Staff pull a 1 kg power supply out of a server by this part, with one hooked finger. The worst pull is 150 N, straight forward at mid-width.

Datum: the case's left side, the front panel's face, and the mid-height of a steel ear. The ear is 0.8 mm thick and 8.4 mm high, lies at x 0.8–1.6 and reaches 10 mm ahead of the panel. It has a countersunk hole for a 2.5 × 7 mm thread-forming screw, 6 mm ahead of the panel, driven from the left. The panel has an M3 thread at x 49.6, 6.05 mm below the datum height.

A fan blows out between these points, its guard and screws standing up to 5.3 mm proud. The mains inlet starts at x 54.5. Nothing may reach beyond 35 mm ahead of the panel. Exhaust air is up to about 65 °C. Flame-retardant; 200,000 a year.

A flat loop leaves the fan's outlet open and gives the finger about 36 mm of width. It reaches 30.5 mm ahead of the panel. The material is PA6-GF30 V0, moulded with the parting plane through the middle of the bar.

The bar is 8.4 × 5 mm. Pockets from both sides leave a 1.6 mm web, 1.4 mm rims and 1.2 mm ribs, so walls stay even. As a simple beam over 44 mm, 150 N gives about 40 MPa.

The left foot has a side-cored seat for the ear and a 2.1 mm pilot hole for its screw. The right foot drops to the panel's thread and has a 2 mm floor between two gussets. The gussets carry the bending that comes from the screw lying below the bar. A second core forms that screw's 3.4 mm hole.

The part in FreeCAD (millimetres):

```python
"""Handle. Drawn about its parting plane, z = 0, which is the ear's mid-height.
The front panel's face is y = -5, and forward is -y."""

import math

import FreeCAD as App
import Part
from FreeCAD import Vector

W = 86.4
NOSE = -5
T = 0.8  # the ear's thickness, and its distance from the case's left side
SCREW_HOLE = 3.4
MID_Z = 19.25
HANDLE_X, HANDLE_Y, HANDLE_T, BAR_W, HANDLE_R = (1.4, 54), -35.5, 5, 8.4, 14
RIBS_X, RIB_Y, RIB, RIM, WEB = (18.9, 27.7, 36.5), -20, 1.2, 1.4, 1.6
FOOT_SCREW, FOOT_T, FOOT_Z = (49.6, 13.2), 2, 10
EAR_SCREW_Y, EAR_END, EAR_H = -11, -15, 8.4  # the base's ear in the handle's left foot

ORIGIN, X, Y, Z = Vector(0, 0, 0), Vector(1, 0, 0), Vector(0, 1, 0), Vector(0, 0, 1)


def centred_box(length, width, height, at=ORIGIN):
    return Part.makeBox(length, width, height, at - Vector(length, width, height) * 0.5)


def tapered_box(xs, ys, high, taper):
    """A box that narrows on all four sides, both up and down from z = 0."""
    inset = high * math.tan(math.radians(taper))
    wedge = Part.makeWedge(
        xs[0], 0, -ys[1], -ys[1] + inset, xs[0] + inset,
        xs[1], high, -ys[0], -ys[0] - inset, xs[1] - inset,
    )
    return wedge.fuse(wedge.mirror(ORIGIN, Y)).rotated(ORIGIN, X, 90)


def handle_side_core():
    """The ear's seat and its screw's pilot hole."""
    seat = Part.makeBox(
        2 * T + 1, NOSE - EAR_END + 0.2, EAR_H + 0.2,
        Vector(-1, EAR_END - 0.2, -EAR_H / 2 - 0.1),
    )
    at = Vector(2 * T, EAR_SCREW_Y, 0)
    pilot = Part.makeCylinder(1.05, 7.4, at, X)
    lead_in = Part.makeCone(1.5, 1.05, 0.45, at, X)
    return seat.multiFuse([pilot, lead_in])


(x0, x1), half = HANDLE_X, HANDLE_T / 2
drop = FOOT_Z - MID_Z
# the inner and outer bends share their centres
left, right, low = x0 + HANDLE_R, x1 - HANDLE_R, HANDLE_Y + HANDLE_R


def loop(section, left_end, right_end):
    """Carries a section, given as (distance from the outer side, z), round the handle."""
    points = [Vector(x0 + x, low, z) for x, z in section]
    at_left = Part.Face(Part.makePolygon(points + points[:1]))
    at_bottom = at_left.rotated(Vector(left, low, 0), Z, 90)
    at_right = at_left.rotated(Vector((x0 + x1) / 2, low, 0), Z, 180)
    return at_left.extrude(Vector(0, left_end - low, 0)).multiFuse([
        at_left.revolve(Vector(left, low, 0), Z, 90),
        at_bottom.extrude(Vector(right - left, 0, 0)),
        at_right.revolve(Vector(right, low, 0), Vector(0, 0, -1), 90),
        at_right.extrude(Vector(0, right_end - low, 0)),
    ]).removeSplitter()


draft = half * math.tan(math.radians(4))
bar = [
    (0, 0), (draft, half), (BAR_W - draft, half),
    (BAR_W, 0), (BAR_W - draft, -half), (draft, -half),
]
right_leg = tapered_box((x1 - BAR_W, x1), (low, NOSE), half, 4)
handle = loop(bar, -8, -8).fuse(right_leg).removeSplitter()
rims = [e for e in handle.Edges if abs(abs(e.CenterOfMass.z) - half) < 1e-4]
handle = handle.makeFillet(0.5, rims)

# pockets on both sides of the web, between the ribs
channel = [(RIM, -half), (BAR_W - RIM, -half), (BAR_W - RIM, half), (RIM, half)]
ribs = [centred_box(4 * W, 4 * W, WEB)]
for x in RIBS_X:
    ribs.append(centred_box(RIB, 2 * BAR_W, 2 * HANDLE_T, Vector(x, HANDLE_Y, 0)))
ribs.append(centred_box(2 * BAR_W, RIB, 2 * HANDLE_T, Vector(x1, RIB_Y, 0)))
for x, angle in (x0, 45), (x1, -45):
    corner = Vector(x, HANDLE_Y, 0)
    ribs.append(centred_box(2.2 * HANDLE_R, RIB, 2 * HANDLE_T, corner).rotated(corner, Z, angle))
pockets = loop(channel, -8 - 5.4 * RIM, NOSE - 1.5 * RIM).cut(ribs)
handle = handle.cut(pockets)

# left foot: two steps round the base's ear
for xs, ys, high in ((0, 3.8), (-16.4, NOSE), 5.8), ((3, x0 + BAR_W + 0.4), (-14.4, -7.9), 3):
    handle = handle.fuse(tapered_box(xs, ys, high, 0.6))
handle = handle.cut(handle_side_core())

# right foot between two gussets
a, b = (FOOT_SCREW[0] + side * (3.1 + RIB) for side in (-1, 1))


def foot_outline(inset, z):
    top, under, end = NOSE - inset, NOSE - FOOT_T + inset, -16 + inset
    left, right, rib = a + inset, b - inset, RIB - 2 * inset
    corners = [
        (left, top), (left, end), (left + rib, end), (left + rib, under),
        (right - rib, under), (right - rib, end), (right, end), (right, top),
    ]
    return Part.makePolygon([Vector(x, y, z) for x, y in corners + corners[:1]])


foot = Part.makeLoft(
    [foot_outline(0, 0), foot_outline(-drop * math.tan(math.radians(0.6)), drop)], True, True
)
slope = [(-17, 0), (-16, -half), (NOSE - FOOT_T - 1.5, drop), (-17, drop), (-17, 0)]
gusset_slope = Part.Face(Part.makePolygon([Vector(0, y, z) for y, z in slope])).extrude(
    Vector(W, 0, 0)
)
handle = handle.fuse(foot.cut(gusset_slope))
screw_hole = Part.makeCylinder(
    SCREW_HOLE / 2, FOOT_T + 0.1,
    Vector(FOOT_SCREW[0], NOSE, FOOT_SCREW[1] - MID_Z), Vector(0, -1, 0),
)

result = handle.cut(screw_hole).removeSplitter()
Part.show(result)
```
